Please design the straight edge member of a curved mesh door; one design serves both long sides, so 60,000 a year.

The door's mesh is 0.4 mm thick, bent to a 69.4 mm radius, and its cut edge must be covered. The door is 167 mm long over its curved end members. These are 5 mm wide, and their ends are cut to meet this piece at 45° in its own plane. The long outside edge is the seam.

When shut, the underside near the seam rests on a flat ledge. That ledge is tilted 2.5° to the member's outer face and approaches it away from the seam. A hinge or a latch plate sits on the outer face, which must be flat.

Loads: 10 N of food, and up to 20 N from a hand. Air at 220 °C, fat, washing by hand.

The cut mesh has to disappear inside something flat, so this is a hem: 0.3 mm 304 strip folded along the seam side, 5 mm wide. It is notched, sheared and folded open on a multi-slide, then pinched shut on the mesh and spot welded.

The fold's inner radius is 0.3 mm, which leaves 0.6 mm at the root. The lower lip closes 2.5° past flat. Over its 4.4 mm that takes up 0.19 mm and leaves 0.41 mm at its edge. The 0.4 mm mesh curves down about 0.045 mm from the middle of the strip to there, so the edge grips it. The same angle lays the lip flat on the ledge.

Both ends are mitred at 45°. The long edge measures 166.8 mm, 0.1 mm short of the door's end on each side, so the corners go together without forcing.

The thin fold is the weak point. Alone it may yield well below a hand's 20 N. It relies on welds through both lips to the mesh, and needs a proof load.

The model, in CadQuery:

```python
"""Door rail."""

from math import cos, radians, sin
import cadquery as cq

STRIP_T = 0.3  # stock of the strip
DOOR_L = 167
STRIP_W = 5
MITRE_GAP = 0.1
STRIP_OFF = 2.5  # degrees from the door's seam to the middle of the strip on either side
PINCH = STRIP_OFF  # degrees past flat: a fold's lip grips the mesh and lies flat on the ledge
HEM_LEG = STRIP_W - 2 * STRIP_T


def bend(radius, angle, run=0):
    """Point on the fold after turning by angle, then run straight on."""
    a = radians(angle)
    return (
        STRIP_W / 2 - HEM_LEG - radius * sin(a) - run * cos(a),
        -2 * STRIP_T + radius * cos(a) - run * sin(a),
    )


def hem(length, fold):
    """A strip folded over the mesh, its fold toward -y; z = 0 is its outer face."""
    inner, outer = STRIP_T, 2 * STRIP_T
    return (
        cq.Workplane("YZ")
        .moveTo(STRIP_W / 2, 0)
        .lineTo(*bend(outer, 0))
        .threePointArc(bend(outer, fold / 2), bend(outer, fold))
        .lineTo(*bend(outer, fold, HEM_LEG))
        .lineTo(*bend(inner, fold, HEM_LEG))
        .lineTo(*bend(inner, fold))
        .threePointArc(bend(inner, fold / 2), bend(inner, 0))
        .lineTo(STRIP_W / 2, -STRIP_T)
        .close()
        .extrude(length / 2, both=True)
    )


fold = 180 + PINCH

# 45 degree mitres, longest at the fold
end = DOOR_L / 2 - MITRE_GAP
mitred = (
    cq.Workplane("XY")
    .polyline([
        (-end - STRIP_W, -1.5 * STRIP_W),
        (end + STRIP_W, -1.5 * STRIP_W),
        (end - 2 * STRIP_W, 1.5 * STRIP_W),
        (-end + 2 * STRIP_W, 1.5 * STRIP_W),
    ])
    .close()
    .extrude(STRIP_W, both=True)
)

result = hem(DOOR_L, fold).intersect(mitred)
```
